- Job: ends a tubular ultra-high-vacuum chamber with a standard DN100 knife-edge joint (ISO 3669), below to a gate valve and above to the user's sample or a cover.
- Datum: the sealing face, on the tube's axis.
- Mating flanges are 152.4 mm in diameter, with 16 M8 on 130.3 mm and a knife edge of 115.3 mm diameter.
- A copper gasket, 120.45 mm in diameter and 2 mm thick, lies between. The faces stand 0.7 mm apart before the knives bite.
- The chamber tube is stainless, 101.6 mm outside and 97.4 mm inside. It is 250 mm long, and the two sealing faces are 270 mm apart.
- At the valve, M8 x 30 bolts come from behind this flange into threads 15 mm deep.
- Load: a 20 kg sample, and the bolts' sealing force.
- 1e-9 mbar inside; bakes at 150 °C; leaks must be traceable with a test gas.
- 80 a year.

The standard fixes the face; what I choose is how the flange joins its tube. It is turned from 304L bar, which welds well to the stainless tube, and then drilled.

From behind, a 101.7 mm socket runs half the 20 mm thickness. The tube stops on its shoulder, which sets the chamber's length without a gauge. Ahead of the shoulder the bore is 97.4 mm, the same as the tube's, so the seam can be welded from inside. The narrow gap round the tube then opens to air and cannot feed gas into the vacuum. The seam lies 10 mm behind the face, away from the knife edge.

The knife's tip is 0.65 mm below the face, where a knock on a bench cannot reach it. A recess of 120.6 mm centres the gasket. Two grooves, 2 mm wide, lead from the recess to the rim for the test gas.

The 16 holes are 8.4 mm. Through 20 mm of flange, the M8 x 30 bolts still engage 9.3 mm of thread.

CAD program (build123d, mm):

```python
"""CF100 flange."""

from collections import namedtuple
from math import cos, radians, sin, tan
from build123d import *

Flange = namedtuple("Flange", "d thick n circle bolt clear recess knife gasket_bore")
CF100 = Flange(152.4, 20, 16, 130.3, 8, 8.4, 120.6, 115.3, 101.8)
KNIFE_DEPTH, KNIFE_SLOPE, KNIFE_LAND, KNIFE_ROOT_R, RECESS_DEPTH = 0.65, 20, 0.2, 0.5, 1.2
LEAK_GROOVE_W, LEAK_GROOVE_DEPTH, EDGE = 2, 0.8, 0.5
Tube = namedtuple("Tube", "d wall")
TUBE_100 = Tube(101.6, 2.1)
WELD_PLAY = 0.1


def outline(points, plane=Plane.XY):
    with BuildSketch(plane) as sketch:
        Polygon(*points, align=None)
    return sketch.sketch


def turned(profile, mode=Mode.ADD):
    """Revolves (radius, z) points about Z."""
    revolve(outline(profile, Plane.XZ), Axis.Z, mode=mode)


def rounds(d, start, end, at=((0, 0),), plane=Plane.XY, mode=Mode.ADD):
    """Round bosses along the plane's normal."""
    with BuildSketch(plane.offset(start)) as sketch:
        with Locations(*at):
            Circle(d / 2)
    extrude(sketch.sketch, end - start, dir=plane.z_dir, mode=mode)


def holes(d, start, end, at=((0, 0),), plane=Plane.XY):
    rounds(d, start, end, at, plane, Mode.SUBTRACT)


def pads(w, h, start, end, r=0, at=((0, 0),), plane=Plane.XY, mode=Mode.ADD):
    """Rectangular pads along the plane's normal, with corner radius r."""
    with BuildSketch(plane.offset(start)) as sketch:
        with Locations(*at):
            if not r:
                Rectangle(w, h)
            elif 2 * r < min(w, h):
                RectangleRounded(w, h, r)
            else:
                SlotOverall(max(w, h), min(w, h), rotation=90 * (h > w))
    extrude(sketch.sketch, end - start, dir=plane.z_dir, mode=mode)


def pockets(w, h, start, end, r=0, at=((0, 0),), plane=Plane.XY):
    pads(w, h, start, end, r, at, plane, Mode.SUBTRACT)


def polar(r, angle):
    return r * cos(radians(angle)), r * sin(radians(angle))


def bolt_circle(cf):
    """Bolt places; they straddle the Y axis, on which the leak-test grooves lie."""
    return [polar(cf.circle / 2, 90 + (k + 0.5) * 360 / cf.n) for k in range(cf.n)]


def flange_disc(cf, thick, bevel=(EDGE, EDGE)):
    r = cf.d / 2
    turned([(0, 0), (r - bevel[0], 0), (r, -bevel[1]), (r, EDGE - thick), (r - EDGE, -thick), (0, -thick)])


def knife_edge(cf, z=0, way=1):
    """Gasket recess, knife edge and leak-test grooves in the face at z, which looks along way."""
    wall, tip = cf.recess / 2, cf.knife / 2
    root = KNIFE_DEPTH + (wall - tip - KNIFE_LAND / 2) * tan(radians(KNIFE_SLOPE))
    depths = [(0, 0), (wall, 0), (wall, root), (tip + KNIFE_LAND / 2, KNIFE_DEPTH), (tip - KNIFE_LAND / 2, KNIFE_DEPTH), (tip - KNIFE_LAND / 2, RECESS_DEPTH), (0, RECESS_DEPTH)]
    with BuildSketch(Plane.XZ) as section:
        Polygon(*[(r, z - way * depth) for r, depth in depths], align=None)
        fillet(section.vertices().sort_by_distance((wall, z - way * root))[0], KNIFE_ROOT_R)
    revolve(section.sketch, Axis.Z, mode=Mode.SUBTRACT)
    pockets(LEAK_GROOVE_W, (cf.d - cf.recess) / 2 + 1, z - way * LEAK_GROOVE_DEPTH, z, at=[(0, s * (cf.d + cf.recess) / 4) for s in (-1, 1)])


def bore(tube):
    return tube.d - 2 * tube.wall


cf = CF100
tube = TUBE_100
tapped = False
bevel = (EDGE, EDGE)

with BuildPart() as part:
    flange_disc(cf, cf.thick, bevel)
    knife_edge(cf)
    holes(bore(tube), -cf.thick, 0)
    holes(tube.d + WELD_PLAY, -cf.thick, -cf.thick / 2)
    holes(cf.bolt if tapped else cf.clear, -cf.thick, 0, bolt_circle(cf))

result = part.part
```
